Brake, rear bearing, encoder and connectors of a servo motor share this housing. Millimetres; z runs rearward from the motor's mounting face, y up.
- Front housing, z 75: bore 63, with an O-ring 63.5 x 1 seated in its mouth, for this housing's face to press; M3 threads at (±29.9, 18.2) and (±18, -30.8).
- Winding, inside that bore: 60.3 across to z 69, then 59.2 across on through the joint.
- Motor's mounting screws: four M5 at 45° on a circle of 75 or 82, their heads up to z 14.3; a 4 mm key reaches them along the corners.
- Brake 50 across, z 84 to 113; three M3 from behind on radius 21, first at 90°; 3 Nm.
- Bearing 28 x 8 at z 113.5, free to slide; spring washer behind it, 1.5 high; 155 N.
- Encoder 36.5 across, from z 133; its feet, at x ±26, and an earth screw at (0, -26) rest at z 139, all M3.
- Two connectors on top (y 35), x ±15, z 138: 25 square, M3 on 19.8 pitch, each over an opening 14 across.
- Cover, z 152.5: M3 at (±28.7, 25.2) and (±30.3, -18); its seal, 1.1 wide, runs round the mouth of the encoder's room.
- Two separate lead bundles run past the brake to the connectors.
- 70 square; IP54; 20,000 a year.

Everything hangs on one cross wall, so I cast it in with the shell: A380, die-cast, with slides from both ends meeting at the wall. The wall is 3.5 mm thick, with a boss behind it for the bearing.

Spigot and bearing seat are turned in one chucking, so the bearing lines up with the front housing. The spigot is four lugs, 62.93 mm across, a sliding fit in the 63 mm bore. The bearing seat is 28 G6, which lets the outer ring follow the shaft's growth.

Two windows pierce the wall, one for each lead bundle, and a spoke 19.2 mm wide remains between them. Three posts rise to z 139 for the encoder's feet and the earth screw. The joint screws sit in 6 mm bores sunk to z 104.5, so M3 x 35 reaches 5.5 mm into the front housing. Toward the connectors the upper corner grooves fade into full shoulders, which carry the square feet. The shoulders start at z 90 and bar a straight driver from the upper two mounting screws, but an L-key fits ahead of them: stood on a screw's head, its 70 mm arm ends at z 84.3.

The model, in build123d:

```python
"""Rear housing."""

import functools
import math
from build123d import *
from build123d.topology import topo_explore_connected_faces

frame = 70
half = frame / 2
seam_z = 75
cover_z = 152.5
crown_from, crown_r = 10, 56
side_draft = 0.8  # the flat sides lean away from the die's parting
arm, barrel_r = 22, 35  # the section: a cross with arms of twice this width, round a barrel that lets a 4 mm key pass to the motor's mounting screws
groove_lean, groove_blend, edge_break, seam_break = 3, 3.5, 0.8, 0.3
flare_from, flare_to = 90, 116  # the upper grooves run out into the connectors' shoulders
stock, bore_stock, lead_in, cast_r, rib_r = 0.4, 0.25, 0.5, 0.8, 0.6
core_draft, short_draft = 1.2, 3
stator_d = 63
spigot_h, spigot_play, lug_w = 5, 0.07, 19  # a sliding fit in the front housing's bore, engaged over 3.2 between the O-ring's seat and the lead-ins
lug_gap_r, lug_gap = 30.5, (16, 12)  # between the lugs, the joint face's stock that the lathe can't reach is milled off
brake_room_d, channel_r, channel_blend = 60, 31.4, 2.5
wall_z, wall_back, rear_boss_d, rear_boss_z, wall_hole = 113, 116.5, 34, 126, 21
rear_od = 28
rear_w = 8
rear_z, rear_play = 113.5, 0.02
wave_z = rear_z + rear_w
wave_gap = 1.5
room_r, room_top, room_corner, boss_r, room_blend = 32, 31.5, 11.5, 4.5, 3
spoke_w, window_from, window_rows = 19.2, 21.5, [(93, 15.5, 22, 5.6), (wall_back + cast_r, 13.9, 20, 10.65)]  # z, x, y, radius
tie_at = [(s * x, y) for x, y in ((29.9, 18.2), (18, -30.8)) for s in (1, -1)]
tie_seat_z = 104.5
tie_hole = 3.8
tie_bore = 6
tie_core = 22
post_z = 139
post_d = 6
post_thread = 7
tether_x = 26
bond_at = (0, -26)
post_face_r = 24
post_face = (8, 12)
cover_at = [(s * x, y) for x, y in ((28.7, 25.2), (30.3, -18)) for s in (1, -1)]
cover_thread = 8
brake_d = 50
brake_pilot = 2
brake_play = 0.08
brake_screw_r = 21
brake_angles = (90, 210, 330)
plug_x, plug_z, port_d, port_depth = 15, 138, 14, 7.5
foot_pitch = 19.8
foot_thread = 5.3
metric = {2: (0.4, 1.6, 2.4), 2.5: (0.45, 2.05, 2.9), 3: (0.5, 2.5, 3.4), 4: (0.7, 3.3, 4.5)}
ON_BASE = (Align.CENTER, Align.CENTER, Align.MIN)
HANGING = (Align.CENTER, Align.CENTER, Align.MAX)


def tan(degrees):
    return math.tan(math.radians(degrees))


def polar(r, degrees):
    return (r * math.cos(math.radians(degrees)), r * math.sin(math.radians(degrees)))


brake_at = [polar(brake_screw_r, a) for a in brake_angles]
foot_at = [(s * plug_x + i * foot_pitch / 2, plug_z + k * foot_pitch / 2) for s in (-1, 1) for i in (-1, 1) for k in (-1, 1)]
posts_at = [(tether_x, 0), (-tether_x, 0), bond_at]


def half_section(points):
    """(radius, z) corners, to be revolved about Z."""
    with BuildSketch(Plane.XZ) as section:
        Polygon(*points, align=None)
    return section.sketch


def drill_depth(d, thread):
    return thread + 2 * metric[d][0]


def tapped_hole(d, thread, point=140):
    """A blind thread from z = 0 downward, with its tap drill's run-on and point."""
    r, deep = metric[d][1] / 2, drill_depth(d, thread)
    with BuildPart() as hole:
        revolve(half_section([(0, 0), (d / 2, 0), (d / 2, -thread), (r, -thread), (r, -deep), (0, -deep - r * tan(90 - point / 2))]), Axis.Z)
    return hole.part


def core_edges(core):
    """The sharp outside edges of a die's core, which would be inside corners of the casting."""
    def sharp(edge):
        point = edge @ 0.5
        normals = [Face(face).normal_at(point) for face in topo_explore_connected_faces(edge, core)]
        return normals[0].get_angle(normals[-1]) > 10 and not core.is_inside(point + (normals[0] - normals[-1]) * 0.05)

    return core.edges().filter_by(sharp)


def side_x(y):
    """Half the body's width at a height on its crowned side."""
    dx, dy = polar(crown_r, side_draft)
    return half - crown_from * tan(side_draft) - dx + math.sqrt(crown_r**2 - (y - crown_from + dy) ** 2)


def grooved_corner(wide, barrel):
    """A corner from the side to the top: each point, with the radius that leads to it."""
    normal, along = Vector(polar(1, groove_lean)), Vector(polar(1, 90 + groove_lean))
    reach = normal.dot(Vector(wide, half - edge_break)) + groove_blend
    centre = normal * reach + along * math.sqrt((barrel + groove_blend) ** 2 - reach**2)
    wall, floor = centre - normal * groove_blend, centre * (barrel / (barrel + groove_blend))
    x = side_x(wide - edge_break)
    return [((x, wide - edge_break), crown_r), ((x - edge_break, wide), 0), ((wall.Y, wall.X), 0), ((floor.Y, floor.X), -groove_blend),
            ((floor.X, floor.Y), barrel), ((wall.X, wall.Y), -groove_blend), ((wide, half - edge_break), 0), ((wide - edge_break, half), 0)]


def full_corner():
    """The shoulder under a connector, where the crown runs on up to the top."""
    heights = [arm - edge_break + (half - arm) * k / 6 for k in range(7)]
    return [*(((side_x(y), y), crown_r) for y in heights), ((side_x(half) - edge_break / 2, half), 0)]


def body_section(z, upper, lower):
    """The body's outline at z, from its upper and lower corners."""
    with BuildSketch(Plane.XY.offset(z)) as section:
        with BuildLine():
            for up, corner in ((1, upper), (-1, lower)):
                for right in (1, -1):
                    last = (right * half, 0)
                    for (x, y), radius in [((side_x(crown_from), crown_from), 0), *corner]:
                        point = (right * x, up * y)
                        if radius:
                            RadiusArc(last, point, -radius * up * right)
                        else:
                            Line(last, point)
                        last = point
                Line(last, (-last[0], last[1]))
        make_face()
    face = section.sketch.face()
    return face if face.normal_at().Z > 0 else -face


def broken_end(z, way, upper, lower):
    """The end of a casting at a seam, with its stock: bevelled, so that the seam is a fine vee."""
    rim = body_section(0, upper, lower)
    with BuildPart() as end:
        loft([Pos(0, 0, z - way * seam_break) * rim, Pos(0, 0, z + way * stock) * rim.scale(1 - (seam_break + stock) / half, about=(0, 0, 0))], ruled=True)
    return end.part


groove, shoulder = grooved_corner(arm, barrel_r), full_corner()
TOP = Plane((0, half, 0), x_dir=(-1, 0, 0), z_dir=(0, 1, 0))  # the body's top face; its y runs rearward


def room_outline(z, grow=0):
    """The mouth of the encoder's room: tangent arcs that wind inside the screws' bosses, under a flat ceiling"""
    wall, arcs = (Vector(), room_r), []
    for centre, r in ((Vector(tie_at[2]), boss_r), (Vector(cover_at[2]), boss_r), (Vector(tie_at[0]), boss_r)):
        a, b = room_r - room_blend, centre.length
        spread = math.degrees(math.acos((a**2 + b**2 - (r + room_blend) ** 2) / (2 * a * b)))
        before, after = ((centre.rotate(Axis.Z, turn) * (a / b), room_blend) for turn in (-spread, spread))
        arcs += [wall, before, (centre, -r), after]
    side, top, blend = tie_at[0][0] - boss_r + grow, room_top + grow, room_corner + grow
    with BuildSketch(Plane.XY.offset(z)) as outline:
        with BuildLine():
            last = Vector(0, -room_r - grow)
            for (centre, r), (other, next_r) in zip(arcs, arcs[1:-1]):
                point = centre + (other - centre) * ((r + grow) / (r - next_r))
                RadiusArc(last, point, -r - grow)
                last = point
            RadiusArc(last, (side, tie_at[0][1]), boss_r - grow)
            Line((side, tie_at[0][1]), (side, top - blend))
            RadiusArc((side, top - blend), (side - blend, top), -blend)
            Line((side - blend, top), (0, top))
            mirror(about=Plane.YZ)
        make_face()
    return outline.sketch


@functools.cache
def rear_skin():
    """The rear housing's outside as cast; the die parts along the middle of its sides."""
    with BuildPart() as skin:
        add(broken_end(seam_z, -1, groove, groove))
        extrude(body_section(seam_z + seam_break, groove, groove), flare_from - seam_z - seam_break)
        loft([body_section(flare_from, groove, groove), body_section(flare_to, shoulder, groove)], ruled=True)
        extrude(body_section(flare_to, shoulder, groove), cover_z - seam_break - flare_to)
        add(broken_end(cover_z, 1, shoulder, groove))
        with BuildSketch(Plane.XY.offset(seam_z - stock)) as lugs:  # the spigot: four lugs between the channels
            Circle(stator_d / 2 + stock + 0.1)
            Circle(brake_room_d / 2, mode=Mode.SUBTRACT)
            with GridLocations(half + lug_w - 0.5, half + lug_w - 0.5, 2, 2):
                Rectangle(half, half, mode=Mode.SUBTRACT)
            fillet(lugs.vertices(), cast_r)
        extrude(amount=stock - spigot_h, taper=short_draft)
    return skin.part


def brake_room_outline(z, grow):
    """A circle that swings out, in two reverse arcs, into a channel between each two lugs"""
    inner, outer = brake_room_d / 2, channel_r
    a, b = inner + channel_blend, outer - channel_blend
    leave = math.degrees(math.asin(lug_w / 2 / inner))
    reach = leave + math.degrees(math.acos((a**2 + b**2 - (2 * channel_blend) ** 2) / (2 * a * b)))
    first, second = Vector(polar(a, leave)), Vector(polar(b, reach))
    turn = first + (second - first) * ((channel_blend - grow) / (2 * channel_blend))
    with BuildSketch(Plane.XY.offset(z)) as outline:
        with BuildLine():
            eighth = [Vector(polar(inner + grow, leave)), turn, Vector(polar(outer + grow, reach))]
            points = [Vector(polar(inner + grow, -leave)), *eighth, *(Vector(p.Y, p.X) for p in eighth[::-1])]
            radii = [-inner - grow, channel_blend - grow, -channel_blend - grow, -outer - grow, -channel_blend - grow, channel_blend - grow]
            for quarter in range(0, 360, 90):
                for start, end, radius in zip(points, points[1:], radii):
                    RadiusArc(start.rotate(Axis.Z, quarter), end.rotate(Axis.Z, quarter), radius)
        make_face()
    return outline.sketch


@functools.cache
def brake_room():
    """What the die's front slide forms: the brake's room with a channel in each corner, its pilot, the bearing seat and the holes of the brake's screws"""
    mouth, step, floor, spring = seam_z - spigot_h / 2, wall_z - brake_pilot, wall_z - stock, wave_z + wave_gap - stock
    pilot, seat = brake_d / 2 - bore_stock, rear_od / 2 - bore_stock
    with BuildPart() as core:
        loft([brake_room_outline(z, (mouth - z) * tan(core_draft)) for z in (seam_z - stock, step)], ruled=True)
        fillet(core.faces().sort_by(Axis.Z)[-1].edges(), rib_r)
        with BuildSketch(Plane.XZ) as section:
            roots = [(pilot - (floor - step) * tan(5), floor), (seat - (spring - floor) * tan(short_draft), spring)]
            Polygon((0, step), (pilot, step), roots[0], (seat, floor), roots[1], (wall_hole / 2, spring),
                    (wall_hole / 2 - (rear_boss_z - spring) * tan(5), rear_boss_z), (0, rear_boss_z), align=None)
            fillet([section.vertices().sort_by_distance(root)[0] for root in roots], rib_r)
        revolve(axis=Axis.Z)
        with Locations(*[(x, y, floor) for x, y in brake_at]):
            Cone(metric[3][2] / 2 + 0.3, metric[3][2] / 2, wall_back - floor, align=ON_BASE)
    return core.part


@functools.cache
def windows():
    """Two windows in the bearing wall let the leads through, and hollow the shoulders"""
    with BuildPart() as fingers:
        for s in (1, -1):
            for z, x, y, r in window_rows:
                with BuildSketch(Plane.XY.offset(z)):
                    with Locations((s * x, y)):
                        Circle(r)
            loft(ruled=True)
        mouth = window_rows[-1][0]
        deep = mouth - window_rows[0][0]
        with Locations((0, 0, mouth)):
            Cone(window_from + deep * tan(short_draft), window_from, deep, align=HANGING, mode=Mode.SUBTRACT)
        with BuildSketch(Plane.XY.offset(mouth)):
            Rectangle(spoke_w, frame)
        extrude(amount=-deep, taper=-short_draft, mode=Mode.SUBTRACT)
    return fingers.part


@functools.cache
def encoder_room():
    """What the die's rear slide forms: the encoder's room with its posts and ribs, and leads for the counterbores"""
    end = cover_z + stock
    posts = [(place, (1.2 * place[0], 1.2 * place[1]), post_d, post_z + stock) for place in posts_at]
    posts += [((x, room_top - 2), (x, half), post_d, end) for x in (plug_x - foot_pitch / 2, foot_pitch / 2 - plug_x)]
    with BuildPart() as core:
        loft([room_outline(wall_back, (wall_back - end) * tan(core_draft)), room_outline(end)], ruled=True)
        with Locations((0, 0, wall_back)):
            Cone(rear_boss_d / 2 + (rear_boss_z - wall_back) * tan(short_draft), rear_boss_d / 2, rear_boss_z - wall_back, align=ON_BASE, mode=Mode.SUBTRACT)
        for place, root, wide, top in posts:
            for z in (wall_back, top):
                with BuildSketch(Plane.XY.offset(z)):
                    SlotCenterPoint(root, place, wide + 2 * (top - z) * tan(core_draft))
            loft(ruled=True, mode=Mode.SUBTRACT)
        fillet(core_edges(core.part).filter_by(lambda e: e.bounding_box().min.Z < wall_back + 0.1), rib_r)
        with Locations(*[(x, y, end) for x, y in tie_at]):
            r = tie_bore / 2 - bore_stock
            Cone(r - tie_core * tan(core_draft), r, tie_core, align=HANGING)
    return core.part


@functools.cache
def ports():
    """The openings under the connectors"""
    with BuildPart() as pins:
        with Locations(*[TOP.location * Pos(s * plug_x, plug_z) for s in (1, -1)]):
            Cone(port_d / 2 - port_depth * tan(10), port_d / 2, port_depth, align=HANGING)
    return pins.part


spigot_r = (stator_d - spigot_play) / 2
spigot_cut = [(spigot_r - 0.3, seam_z - spigot_h), (spigot_r, seam_z - spigot_h + lead_in), (spigot_r, seam_z)]
rear_seat_r, brake_seat_r = (rear_od + rear_play) / 2, (brake_d + brake_play) / 2
rear_bore_cut = [(brake_seat_r + 0.3, wall_z - brake_pilot), (brake_seat_r, wall_z - brake_pilot + 0.3), (brake_seat_r, wall_z), (rear_seat_r + lead_in, wall_z),
                 (rear_seat_r, wall_z + lead_in), (rear_seat_r, wave_z + wave_gap), (wall_hole / 2 - 0.5, wave_z + wave_gap)]

with BuildPart() as housing:
    add(rear_skin())
    for room in (brake_room(), encoder_room(), windows(), ports()):
        add(room, mode=Mode.SUBTRACT)
    revolve(half_section([*spigot_cut, (frame, seam_z), (frame, seam_z - spigot_h)]), Axis.Z, mode=Mode.SUBTRACT)
    with BuildSketch(Plane.XY.offset(seam_z)):
        with PolarLocations(lug_gap_r, 4, 45):
            SlotCenterToCenter(*lug_gap, rotation=90)
    extrude(amount=-2 * stock, mode=Mode.SUBTRACT)
    revolve(half_section([(0, wall_z - brake_pilot), *rear_bore_cut, (0, wave_z + wave_gap)]), Axis.Z, mode=Mode.SUBTRACT)
    split(bisect_by=Plane.XY.offset(cover_z), keep=Keep.BOTTOM)
    with Locations(*[(x, y, cover_z) for x, y in tie_at]):
        CounterBoreHole(tie_hole / 2, tie_bore / 2, cover_z - tie_seat_z, cover_z - seam_z)
    with Locations(*[(x, y, cover_z) for x, y in cover_at]):
        add(tapped_hole(3, cover_thread), mode=Mode.SUBTRACT)
    with BuildSketch(Plane.XY.offset(post_z)):
        with PolarLocations(post_face_r, 3, 180, 270):
            SlotCenterToCenter(*post_face, rotation=90)
    extrude(amount=2 * stock, mode=Mode.SUBTRACT)
    with Locations(*[(x, y, post_z) for x, y in posts_at]):
        add(tapped_hole(3, post_thread), mode=Mode.SUBTRACT)
    with Locations(*[TOP.location * Pos(x, z) for x, z in foot_at]):
        add(tapped_hole(3, foot_thread), mode=Mode.SUBTRACT)

result = housing.part
```
